From outside, a coin in this button frees a locked bathroom door. The button also pushes the locking cam. Zero is the lever's front face, positive toward the door.

- Hole in the lever: 14.6 mm, 3 mm deep; then an 18.2 mm bore. The steel sleeve's front end is at 5.3 mm, with a 15 mm bore beyond.
- The button sits flush and can't come out while the lever is on.
- At 27 mm two opposite noses, rounded to 1.5 mm radius, ride a cam track between 5 and 7.1 mm from the axis. The cam rises 5 mm within a quarter turn and presses back with 7 to 10 N.
- A strip 1.5 mm thick and 7 mm wide enters from behind to 19 mm and turns with the button. It crosses the line of the noses.
- Black outside, humid room.
- One per set: 100,000 a year.

Head, retaining collar and cam noses can all be drawn from one die along the axis, so this is a zinc die casting, parted behind the collar. Powder coat goes on the front, with the cam end masked.

The 14 mm head leaves 0.3 mm round it. A 17.6 mm collar, 2 mm thick, lies between lever and sleeve and keeps the button in without a clip. The coin slot is 2.2 mm wide and 1.8 mm deep, with a curved floor.

The stem is a flat, 3.5 mm thick and 14.7 mm wide at its root, because the track lies far out and the sleeve's bore is 15 mm. Draft thins it to 3 mm at the end, where the 1.5 mm radii make a nearly full round. The strip's slot is 1.6 mm wide and 8 mm deep. It runs through the flat's thickness and leaves a prong with a nose on each side. Turning against the cam takes only about 10 x 5 / 1.2 = 42 N mm plus friction.

The part in OpenSCAD (millimetres):

```openscad
// Release button. z runs toward the door, and the lever's front face, the brief's zero, lies at z = -41.

$fn = 96;

play = 0.1;
least_draft = 0.6;
root_r = 0.4;
edge_r = 0.3;
reach = 41;
button_d = 14;
// emergency release slot
coin_r = 10;
coin_w = 2.2;
coin_depth = 1.8;
coin_angle = 50;
// head, collar and stem
button_t = 3;
collar_d = 17.6;
collar_t = 2;
stem_t = 3.5;
driver_t = 1.5;
driver_grip = 8;
cam_d = 14.7;
track_z = -14;
nose_r = 1.5;
collar_z = -reach + button_t;
driver_z = track_z - driver_grip;
eps = 0.01;

// How far a drafted wall moves over a length.
function lean(length, angle = least_draft) = length * tan(angle);

// Points on an arc about c, from angle a to angle b.
function arc(c, r, a, b, steps = 24) =
    [for (i = [0:steps]) let (t = a + (b - a) * i / steps) c + r * [cos(t), sin(t)]];

// A body of revolution about z, from (radius, z) points.
module turned(profile) {
    rotate_extrude() polygon(profile);
}

// A head, a collar that lies between lever and sleeve, and a flat stem in the sleeve's bore.
module button_blank(end, thickness) {
    root = collar_z + collar_t;
    r = collar_d / 2;
    top = end + eps;

    edge_c = [button_d / 2 - lean(button_t - edge_r) - edge_r / cos(least_draft), -reach + edge_r];
    root_c = [thickness / 2 - lean(root_r) + root_r / cos(least_draft), root + root_r];
    // noses that ride the cam's track
    nose_c = [thickness / 2 - lean(end - nose_r - root) - nose_r / cos(least_draft), end - nose_r];

    side = concat(
        [[collar_d, -reach - 1], [collar_d, root]],
        arc(root_c, root_r, -90, -180 + least_draft),
        arc(nose_c, nose_r, least_draft, 90)
    );
    other_side = [for (i = [len(side) - 1:-1:0]) [-side[i][0], side[i][1]]];

    intersection() {
        rotate([90, 0, 90])
            linear_extrude(collar_d + 2, center = true)
                polygon(concat(side, other_side));
        turned(concat(
            [[0, -reach]],
            arc(edge_c, edge_r, -90, -least_draft),
            [
                [button_d / 2, collar_z],
                [r - lean(collar_t), collar_z],
                [r, root],
                [cam_d / 2, root],
                [cam_d / 2 - lean(top - root), top],
                [0, top]
            ]
        ));
    }
}

// slot for the strip that turns with the button (the driver)
module driver_slot() {
    w = (driver_t + play) / 2;
    h = driver_grip + 1;
    translate([0, 0, driver_z - play])
        rotate([90, 0, 0])
            linear_extrude(collar_d, center = true)
                polygon([[-w, 0], [w, 0], [w + lean(h), h], [-w - lean(h), h]]);
}

module coin_slot() {
    translate([0, 0, coin_depth - coin_r - reach])
        rotate([90, 0, coin_angle])
            cylinder(r = coin_r, h = coin_w, center = true);
}

difference() {
    button_blank(track_z, stem_t);
    driver_slot();
    coin_slot();
}
```
